A robot's cable harness, about 18 mm across, rises through the hollow base axis. Inside that axis a reducer's input shaft spins at 3125 rpm. This part keeps the two apart and turns with the table above. Depths are below the table's top face.
- Table: 35 mm bore, 8 mm deep; three M3 threads on a 50 mm circle; other screw heads begin at 63.5 mm diameter
- Spinning shaft: 36 mm bore, from 9 to 86.5 deep
- Fixed grease seal, 34 x 44 x 7, from 89 to 96 deep: its lip runs on this part at up to 62.5 rpm
- Grease must not pass at the table
- 400 a year

Cables inside, a fast shaft outside and a seal lip at the end call for a thin, stiff, hard tube. It is turned from C45 in one piece, 102 mm long with its flange.

The bore is 30 mm. The outside is 34.4 mm along the shaft, which leaves 0.8 mm all round. The lower 11 mm are 34 mm across, hardened and ground for the seal, and the end is chamfered to enter the lip. A chamfer of 1 mm at 45 degrees would be too steep, and could nick the lip or turn it over: seals call for 15 to 30 degrees. This one is 3 mm long and 1 mm deep, about 18 degrees, with its corners polished round; 8 mm of full land remain for the seal.

At the top a 34.88 mm seat centres the tube in the table. The flange is 58 mm across and 3 mm thick: it carries the M3 heads and stays clear of the outer ring of screws. It gives a flat face for a liquid gasket. A 1.5 mm chamfer at the upper mouth spares the cables. The lower mouth is rounded to 0.5 mm, because a sharp inner edge would chafe them as the tube turns.

The part in build123d (millimetres):

```python
"""Swivel tube."""

from functools import cache
from build123d import *

LEAD = 0.5
WIDE_SLIP = 0.12
CLEAR = {2: 2.4, 3: 3.4, 4: 4.5, 5: 5.5, 6: 6.6, 8: 9, 10: 11}
PAN_Z = 128
TABLE_Z = 213
TABLE_T = 12
SWIVEL_TUBE = (34, 30)
TUBE_FLANGE = (58, 3)
TUBE_PCD = 50
TUBE_LAND = 9
TUBE_LEAD = (3, 1)  # length and depth of the chamfer that enters the seal: 18 degrees, its corners polished round
TUBE_ROUND = 0.5  # on both edges of the lower end, for the cables inside and the seal's lip outside
UP = Location()


def section(profile):
    """Half section of a round piece, through (diameter, station) or (diameter, station, chamfer)."""
    corners, points = [Vector(p[0] / 2, p[1]) for p in profile], []
    for k, corner in enumerate(corners):
        cut = profile[k][2] if len(profile[k]) > 2 else 0
        points += [corner + (other - corner).normalized() * cut for other in (corners[k - 1], corners[(k + 1) % len(corners)])] if cut else [corner]
    with BuildSketch(Plane.XZ) as sketch:
        with BuildLine():
            Polyline(*points, close=True)
        make_face()
    return sketch.sketch


def turned(profile):
    with BuildPart() as part:
        revolve(section(profile), Axis.Z)
    return part.part


def tube(bore, od, low, high, edge=0):
    return turned([(bore, low, edge * bool(bore)), (od, low, edge), (od, high, edge), (bore, high, edge * bool(bore))])


def circle_of(pcd, count, z, start=0, way=UP):
    return [Rot(0, 0, start + 360 * k / count) * Pos(pcd / 2, 0, z) * way for k in range(count)]


def cut(tool, places):
    with Locations(*places):
        add(tool, mode=Mode.SUBTRACT)


def drill(places, d, depth):
    cut(tube(0, d, -depth, 0), places)


TABLE_TOP = TABLE_Z + TABLE_T
TUBE_SCREWS = circle_of(TUBE_PCD, 3, TABLE_TOP + TUBE_FLANGE[1])


@cache
def make_swivel_tube():
    """Keeps the harness off the reducer's fast shaft. The fixed grease seal runs on its lower end, which is hardened and ground. The table's top face is at z = 225."""
    (od, way), (flange, thick), seat, low = SWIVEL_TUBE, TUBE_FLANGE, SWIVEL_TUBE[0] + 1 - WIDE_SLIP, TABLE_TOP - 7
    with BuildPart() as guide:
        revolve(section([(way, PAN_Z - 2), (od - 2 * TUBE_LEAD[1], PAN_Z - 2), (od, PAN_Z - 2 + TUBE_LEAD[0]), (od, PAN_Z + TUBE_LAND), (od + 0.4, PAN_Z + TUBE_LAND + 1), (od + 0.4, low - 1),
                         (seat, low), (seat, TABLE_TOP), (flange, TABLE_TOP), (flange, TABLE_TOP + thick, LEAD),
                         (way, TABLE_TOP + thick, 1.5)]), Axis.Z)
        fillet(guide.edges().group_by(Axis.Z)[0], TUBE_ROUND)
        drill(TUBE_SCREWS, CLEAR[3], thick)
    return guide.part


result = make_swivel_tube()
```
